Between a 350 C plate, 170 mm square, and the cool housing of a stirrer, this part blocks radiated heat and passes on about 55 N from the plate, its support and a full vessel. From the rotor axis (x right, y rear), it rests on four ceramic spacers with 11 mm tops and M3 screws on a 139 mm square, and carries four posts with M4 threads on a 120 mm square. A rotor sweeping 30 mm radius and the motor's cooling air pass through its middle; strings of 6 mm beads pass at (±67, 46), and an earth lead and a thin tube rise at (-10, 73). Spills may reach it; 4,000 are needed each year.

Heat, spills and the need for a bright face point to 304 stainless steel, which also conducts little heat from post to spacer. The part is one flat sheet, 1.5 mm thick, laser cut and tumbled. Posts and spacers stand about 13 mm apart at each corner, so the sheet has to bend a little under load as well as slow the heat.

It is 168 mm square and stays just inside the plate's outline. The 86 mm hole leaves 13 mm round the rotor for the air.

The bead holes are 6.5 mm, for 6 mm beads. At the rear a notch 15 mm wide is open to the edge, so the earth lead and tube have room and need not be threaded through a closed hole.

CAD program (FreeCAD, mm):

```python
"""Upper shield."""

import FreeCAD as App
import Part
from FreeCAD import Vector


def square(pitch):
    return [(x * pitch / 2, y * pitch / 2) for x in (-1, 1) for y in (-1, 1)]


CLEAR = {3: 3.4, 4: 4.5}
SHEET = 1.5  # thickness
WELL_D = 86
SHIELD_W = 168
SHIELD_R = 4
SPACERS = square(139)
POSTS = square(120)
LEAD_X = 67
LEAD_Y = 46
LEADS = [(LEAD_X, LEAD_Y), (-LEAD_X, LEAD_Y)]  # one heater lead in each string of beads: live on the right; neutral on the left
BEAD_HOLE = 6.5
WAY_AT = (-10, 73)
SHIELD_WAY = 15


def upright_edges(shape, thickness):
    return [e for e in shape.Edges if abs(e.CenterOfMass.z - thickness / 2) < 1e-6]


def notched(width, length, way, thickness):
    """A sheet's outline with the notch for earth lead and capillary."""
    x, y = WAY_AT
    sheet = Part.makeBox(width, length, thickness, Vector(-width / 2, -length / 2, 0))
    sheet = sheet.makeFillet(SHIELD_R, upright_edges(sheet, thickness))
    slot = Part.makeBox(way, length / 2 - y + 1, thickness + 2, Vector(x - way / 2, y, -1))
    slot = slot.fuse(Part.makeCylinder(way / 2, thickness + 2, Vector(x, y, -1)))
    sheet = sheet.cut(slot).removeSplitter()
    mouth = [
        e
        for e in upright_edges(sheet, thickness)
        if abs(e.CenterOfMass.y - length / 2) < 1e-6 and abs(e.CenterOfMass.x - x) < way
    ]
    return sheet.makeFillet(2, mouth)


def holes(points, diameter, thickness):
    return [Part.makeCylinder(diameter / 2, thickness + 2, Vector(x, y, -1)) for x, y in points]


def shield_sheet(thickness):
    return notched(SHIELD_W, SHIELD_W, SHIELD_WAY, thickness).cut(
        holes([(0, 0)], WELL_D, thickness)
        + holes(SPACERS, CLEAR[3], thickness)
        + holes(LEADS, BEAD_HOLE, thickness)
    )


result = shield_sheet(SHEET).cut(holes(POSTS, CLEAR[4], SHEET))
Part.show(result)
```
